- One of two parallel arms on which a cutting tool's cassette slides sideways over an asparagus ridge.
- Datum: inner face of the carrier's upright back plate, which is 12 mm thick and 60 mm wide. An arm is joined to each side of it, and an 8 mm end plate joins their tips.
- The cassette's plastic shoes, 72 mm long, grip the arms' top and bottom edges, 10 mm deep, with 60 mm between those edges. The cassette's middle travels from 56 to 316 mm.
- The ridge's middle is at 374 mm. Arms from the other side come just as far, so the end plate must stop short of it.
- Load: 900 N upward, 354 mm beyond the back plate's outer face and 115 mm to one side of the mid-plane between the arms.
- Wet sand; low moving mass. 240 a year.

The shoes need smooth, parallel edges 60 mm apart. Cold-drawn 60 x 8 mm flat bar in 304 has them as delivered, so I saw it to length and leave the running edges alone. At 358 mm it carries the shoes to the end of their travel at 352, and with the end plate it stops 8 mm short of the ridge's middle.

The load's side offset puts most of it on one arm: 450 N plus 900 x 115 / 68, together 1,970 N. At the root that is about 700 N m. Across a window the section modulus is 4,560 mm³, so the stress is 153 MPa, against 205 MPa for annealed 304 beside the weld.

Seven milled windows of 34 x 22 mm take 0.29 kg off 1.36 kg. They leave 19 mm above and below, so the shoes never run over a hole.

The part in CadQuery (millimetres):

```python
"""Arm plate. Cold-drawn flat bar, whose smooth edges are the cassette's ways."""

import cadquery as cq

X_LOOP = 480
X_SPINE = 106
ARM = (60, 8)
ARM_TIP = X_LOOP - 16
ARM_HOLES = 7

ARM_STEP = (ARM_TIP - X_SPINE - 20) / ARM_HOLES

windows = (
    cq.Workplane("XY")
    .pushPoints([(18 + ARM_STEP * (k + 0.5), 0) for k in range(ARM_HOLES)])
    .box(34, 22, ARM[1])
    .edges("|Z")
    .fillet(10.5)
)

arm = (
    cq.Workplane("XY")
    .box(ARM_TIP - X_SPINE, ARM[0], ARM[1], centered=(False, True, True))
    .cut(windows)
)

result = arm
```
